- Carries a cam's lift up to the rocker of a model engine, in plain view. Two per model, 10,000 a year.
- Heights are measured from the camshaft's axis, and the rod stands upright.
- Below: an acetal cam, 10 mm wide, its surface 8.45 mm up at rest and 2.2 mm more at full lift. Its face slopes 0.6 degrees along the shaft.
- Guide: a 6.3 mm hole in a plastic roof, whose top is 40.1 mm up.
- Above: a steel cup, 7.2 mm wide, ending in a 120 degree cone with its apex at 182.9 mm. The cup tilts up to 10 degrees with the rocker.
- Force along the rod: about 5 N.
- It's dropped in from above, through the guide.

The guide hole and the way in ask for one diameter all along, so this is plain 6 mm bar with 0.3 mm of play in the roof. Only the ends are turned. Free-cutting steel suits that, and nickel keeps it bright.

The top is a full ball of 3 mm radius. It centres itself in the cone and lets the cup tilt. A ball of this size sits 3.46 mm below the cone's apex, measured to its centre, which makes the rod 174 mm long.

A flat foot would ride on its edge, since the cam's face slopes and the rod can lean a little in its guide. The foot is therefore crowned to 8 mm radius, with a small bevel at the rim. Five newtons are nothing for a 6 mm steel rod; the guide sets its thickness, not strength.

The model, in FreeCAD:

```python
"""Pushrod. A crowned foot on z = 0, and a ball at the top."""

from math import acos, degrees, sqrt
import FreeCAD as App
import Part
from FreeCAD import Vector

PUSHROD_D = 6
PUSHROD_L = 174
CROWN_R, CROWN_EDGE = 8, 0.3  # its foot
CROWN_RIM = PUSHROD_D / 2 - CROWN_EDGE
CROWN_H = CROWN_R - sqrt(CROWN_R**2 - CROWN_RIM**2)

r = PUSHROD_D / 2
z_edge = CROWN_H + CROWN_EDGE
z_ball = PUSHROD_L - r
up = Vector(0, 0, 1)

crown = Part.makeSphere(
    CROWN_R, Vector(0, 0, CROWN_R), up, -90, -degrees(acos(CROWN_RIM / CROWN_R)), 360
)
edge = Part.makeCone(CROWN_RIM, r, CROWN_EDGE, Vector(0, 0, CROWN_H))
shank = Part.makeCylinder(r, z_ball - z_edge, Vector(0, 0, z_edge))
ball = Part.makeSphere(r, Vector(0, 0, z_ball), up, 0, 90, 360)
rod = shank.multiFuse([crown, edge, ball]).removeSplitter()

result = rod
Part.show(result)
```
